We need the member that ties a toy robot's leg to its torso, on the outside of each flank. Two per robot, 20,000 a year.

Datum is the lowest hole, 3.9 mm above the desk. Pins enter from the inner side at 16, 32, 64 and 112 mm up, all in one line. Each pin is 4.8 mm across, with ribs to 4.93. Measured from the plane midway between the joined pieces, which stand 0.2 mm apart, its 6.0 mm collar reaches 0.8 mm in, its lips spring out to 5.5 mm beyond 7.1 mm, and its tip ends at 7.9 mm.

Pupils hang other block pieces on it, so they want holes for the same pins at 8.0 mm pitch from the datum to the top pin, usable from either side. Pressing the head on can put 15 N along it. Indoor use, handled by children.

The pins set the thickness. Lips that open 7.1 mm past the joint plane need a ledge there, so the beam is 7.8 mm thick with a counterbore 6.2 x 0.8 mm on both faces. One takes the collar, the other the lips, and either face can go inward.

Pupils want every position, so there are fifteen holes at 8.0 mm, 112 mm between the end ones. The ends are round and the beam is 7.4 mm wide, which keeps it 0.2 mm off the desk.

ABS, injection moulded: stiff, and cheap at 20,000 a year. The mould parts at half thickness, where the core pins meet, so each hole narrows from 4.9 to 4.84 mm in the middle. The sides draft 0.6 degrees both ways, and the long edges are rounded 0.25 mm for hands.

The weakest section, through a hole, has about 17 mm². At 15 N that is 0.9 MPa, so no ribs are needed.

The model, in CadQuery:

```python
"""Upright. It lies along x with its middle hole at the origin; up is +x, and the datum, the lowest hole, is at x = -56."""

import cadquery as cq

PITCH = 8
THICK = 7.8  # along a hole
WIDE = 7.4
HOLE, HOLE_WAIST = 4.9, 4.84  # at the mouths, and in the middle where the core pins meet
SINK, SINK_DEEP = 6.2, 0.8  # counterbore for collars and lips
DRAFT = 0.6
EDGE = 0.25


def pin_hole(length=THICK, waist=HOLE_WAIST):
    """A pin hole along z, counterbored at both ends."""
    floor = length / 2 - SINK_DEEP
    half = [(HOLE / 2, floor), (SINK / 2, floor), (SINK / 2 + 0.02, length / 2), (0, length / 2)]
    return (
        cq.Workplane("XZ")
        .polyline([(r, -z) for r, z in reversed(half)] + [(waist / 2, 0)] + half)
        .close()
        .revolve(360, (0, 0, 0), (0, 1, 0))
    )


def drafted(outline, thick, edge=EDGE):
    """A slab about z = 0 that draws from its middle plane."""
    slab = outline.extrude(thick / 2, taper=DRAFT)
    if edge:
        slab = slab.faces(">Z").edges().fillet(edge)
    return slab.mirror("XY", union=True)


def slot(holes):
    return cq.Workplane("XY").slot2D((holes - 1) * PITCH + WIDE, WIDE)


holes = 15

pin = pin_hole().val()
pins = cq.Workplane("XY").rarray(PITCH, 1, holes, 1).eachpoint(lambda loc: pin.moved(loc))

result = drafted(slot(holes), THICK).cut(pins)
```
